The carrier plate of a traversing cart is sawn from a slotted aluminium extrusion, which leaves open slots and sharp edges at both ends. A cover is wanted for each end.

Datum: middle of the plate's underside, at its end face.

- Plate: 160 mm wide, 28 mm high, corners of 2 mm radius.
- Slots, 12.25 mm deep and up to 20 mm wide inside: in the top at 0 and ±40 mm, in the underside at ±20 and ±60 mm. The solid between them may be drilled.
- Parts with ribs 7.8 mm wide and 3 mm high slide into the underside slots at ±20 mm after the cover is on.
- Neighbouring caps stand 4.5 mm beyond the plate's end; the cover may not stand out further.
- It must stay on at 32 m/s² and come off without damage.
- 20 a year.

The cover carries no load but its own inertia, so it can be a light plastic plate held by friction. At 20 a year it is milled from black acetal, which cuts cleanly and is tough enough for a press fit.

It follows the plate's outline, 160 x 28 mm, and is 4.5 mm thick, level with the caps beside it. Its outer edges are chamfered by 1 mm.

Two pegs, 8 mm long, press into 6 mm holes at ±20 mm, 20 mm above the underside. That is the solid between the top slots: 7 mm of metal remains on either side and 4.75 mm below. The pegs are 6.09 mm in diameter, and two grooves leave three narrow rings, which squeeze more easily than a full peg. The holes are reamed to 6 H7: a drill alone easily cuts 0.1 mm over size, and the grip is only 0.09 mm.

Two notches in the lower edge, 12 mm wide and 5 mm high, let the ribs pass with about 2 mm to spare all round. A blade in a notch prises the cover off.

The model, in CadQuery:

```python
"""Cart cover. Lies with z = 0 on the plate's end; its pegs are pressed in."""

import cadquery as cq

GRID = 40
BREAK = 0.5  # lead-in on the pegs; the outer edges are chamfered by twice as much
CART_W, CART_T, CART_R = 160, 28, 2
PEG_D, PEG_GRIP, PEG_L, PEG_X, PEG_Z = 6, 0.09, 8, GRID / 2, 20
PEG_GROOVES, PEG_GROOVE_D, PEG_GROOVE_W = (2, 5), 5.2, 1.5  # they leave three rings that grip
NOTCH_W, NOTCH_H, NOTCH_R = 12, 5, 2.5  # ribs pass through the notches into the plate's slots, and a blade prises the cover off there
CAP_T = 4.5
PEGS = [(-PEG_X, PEG_Z), (PEG_X, PEG_Z)]

cover = (
    cq.Workplane("XY")
    .box(CART_W, CART_T, CAP_T, centered=(True, False, False))
    .edges("|Z")
    .fillet(CART_R)
    .faces(">Z")
    .chamfer(2 * BREAK)
)

notches = (
    cq.Workplane("XY")
    .rarray(GRID, 1, 2, 1)
    .box(NOTCH_W, 2 * NOTCH_H, 2 * CAP_T)
    .edges("|Z")
    .fillet(NOTCH_R)
)
cover = cover.cut(notches)

pegs = (
    cq.Workplane("XY")
    .pushPoints(PEGS)
    .circle((PEG_D + PEG_GRIP) / 2)
    .extrude(-PEG_L)
    .faces("<Z")
    .chamfer(BREAK)
)
for z in PEG_GROOVES:
    grooves = (
        cq.Workplane("XY", origin=(0, 0, -z))
        .pushPoints(PEGS)
        .circle(PEG_D)
        .circle(PEG_GROOVE_D / 2)
        .extrude(-PEG_GROOVE_W)
    )
    pegs = pegs.cut(grooves)

result = cover.union(pegs)
```
